The tail of a robotic fish turns on a vertical axis between two bearings, one above and one below. This part carries one bearing from the frame. Datum: the tail axis and the hull's centre plane.
- Bearing 608 (8 × 22 × 7), from 46.6 to 53.6 mm off the centre plane, held against moving outward.
- The frame's flat rear face lies 90 mm ahead of the axis. It offers M4 clearance holes at ±21 mm and 4 mm dowel holes at ±11 mm, all 51.5 mm off the centre plane.
- Peak side load at the bearing 0.9 kN, reversing.
- After assembly, a 6 mm pin must pass through vertically, 60 mm ahead of the axis.
- Over the upper bearing's part, two 7 mm vents in the hull, 28 and 44 mm ahead of the axis, let rinse water in. It must pass through to the tail's drive.
- The hull's end cover is held by M3 screws from both sides, 19.5 mm behind the axis and 51.5 mm off the centre plane. Its pocket for this part is 28.3 mm wide and 8.3 mm high, centred on the screws' height.
- Room: from 45.5 mm off the centre plane, where the tail's arm swings, up to 60 mm, and 35 mm either side near the axis.
- Chlorinated water. Four a year.

The side load bends the plate in its own plane: 0.9 kN × 90 mm is 81 N m at the frame. A flat bar on edge to that load is stiff, so I use 8 mm aluminium, milled and anodised against the pool water. It widens from 28 mm at the tail to 52 mm at the frame.

The bearing presses into a bored seat 6.1 mm deep, open toward the centre plane, and stops on a land with an 18 mm hole. The tail's other bearing closes the stack, so no circlip is needed.

Two M4 threads and two dowel holes enter the front edge. The dowels fix the position, and the screws clamp the edge against the 81 N m. A window of 48 × 18 mm lets the 6 mm pin and the rinse water through. Its legs are a weak place: half the load, over half the 30 mm straight, bends the 10 mm section to 51 MPa, and the plate's own bending adds about 16. The narrow end runs 23 mm behind the axis, with an M3 thread in each side for the end cover.

The part in build123d (millimetres):

```python
"""Pivot plate. x runs forward, with the tail's axis at x = 20. The bearing's seat opens to z = 0, which lies 47.5 mm off the centre plane; z runs outward."""

from build123d import *

REAR_X = 5
CONE_X = 110
WALL = 3
TRANSOM_SCREW_X = 0.5
PITCH = {2: 0.4, 3: 0.5, 4: 0.7, 5: 0.8, 6: 1, 7: 1, 8: 1.25, 10: 1.5}
PRESS = 0.02
BOND = 0.02
LEAD = 0.5
PIVOT_BEARING = (8, 22, 7, 12.5)
PIVOT_X = 20
PIVOT_FLOAT = 0.1  # play that deepens the seat, so that the tail's two bearings are not pinched
PIVOT_PLATE_T = 8
PIVOT_SEAT = 6 + PIVOT_FLOAT
PIVOT_LAND_D = 18
PIVOT_TAB_X, PIVOT_TAB_Y, PIVOT_ROOT_Y = -3, 14, 26
PIVOT_SCREW_Y, PIVOT_DOWEL_Y, DOWEL, DOWEL_DEPTH = 21, 11, (4, 16), 10
PIVOT_THREAD, TAB_THREAD = 10, 8
PIVOT_WINDOW_X, PIVOT_WINDOW = 66, (48, 18)
SIDES = (-1, 1)


def outline(points, plane=Plane.XZ):
    """A closed polygon on a plane."""
    return plane * Face(Wire.make_polygon([Vector(*p) for p in points]))


def facing(point, way):
    """A place on a face whose normal is way."""
    return Plane(point, z_dir=way).location


def turned(points):
    """The solid of a profile of radii and heights."""
    with BuildPart() as solid:
        revolve(outline(points), Axis.Z)
    return solid.part


def drilled(d, depth):
    """A blind hole with its drill point, entering at the origin."""
    return turned([(0, 1), (d / 2, 1), (d / 2, -depth), (0, -depth - 0.3 * d)])


def tapped(d, depth):
    """A blind thread at its major diameter, with the tap drill going three pitches deeper."""
    core, deep = (d - PITCH[d]) / 2, depth + 3 * PITCH[d]
    return turned([(0, 1), (d / 2, 1), (d / 2, -depth), (core, -depth), (core, -deep), (0, -deep - 0.6 * core)])


def both_halves(points):
    return [*points, *[(x, -z) for x, z in reversed(points)]]


def pivot_plate_outline():
    with BuildSketch() as plate:
        Polygon(*both_halves([(CONE_X, PIVOT_ROOT_Y), (REAR_X + WALL + 1, PIVOT_TAB_Y), (PIVOT_TAB_X, PIVOT_TAB_Y)]), align=None)
        chamfer(plate.vertices().group_by(Axis.X)[0], 0.5)
    return plate.sketch


mid = PIVOT_PLATE_T / 2
with BuildPart() as plate:
    extrude(pivot_plate_outline(), amount=PIVOT_PLATE_T)
    with BuildSketch():
        with Locations((PIVOT_WINDOW_X, 0)):
            SlotOverall(*PIVOT_WINDOW)
    extrude(amount=PIVOT_PLATE_T, mode=Mode.SUBTRACT)
    with Locations(facing((PIVOT_X, 0, 0), (0, 0, -1))):
        CounterBoreHole(PIVOT_LAND_D / 2, (PIVOT_BEARING[1] - PRESS) / 2, PIVOT_SEAT)
        CounterSinkHole(PIVOT_LAND_D / 2, PIVOT_BEARING[1] / 2 + LEAD, PIVOT_SEAT, 90)
    for side in SIDES:
        with Locations(facing((CONE_X, side * PIVOT_SCREW_Y, mid), (1, 0, 0))):
            add(tapped(4, PIVOT_THREAD), mode=Mode.SUBTRACT)
        with Locations(facing((CONE_X, side * PIVOT_DOWEL_Y, mid), (1, 0, 0))):
            add(drilled(DOWEL[0] + BOND, DOWEL_DEPTH), mode=Mode.SUBTRACT)
        with Locations(facing((TRANSOM_SCREW_X, side * PIVOT_TAB_Y, mid), (0, side, 0))):
            add(tapped(3, TAB_THREAD), mode=Mode.SUBTRACT)

result = plate.part
```
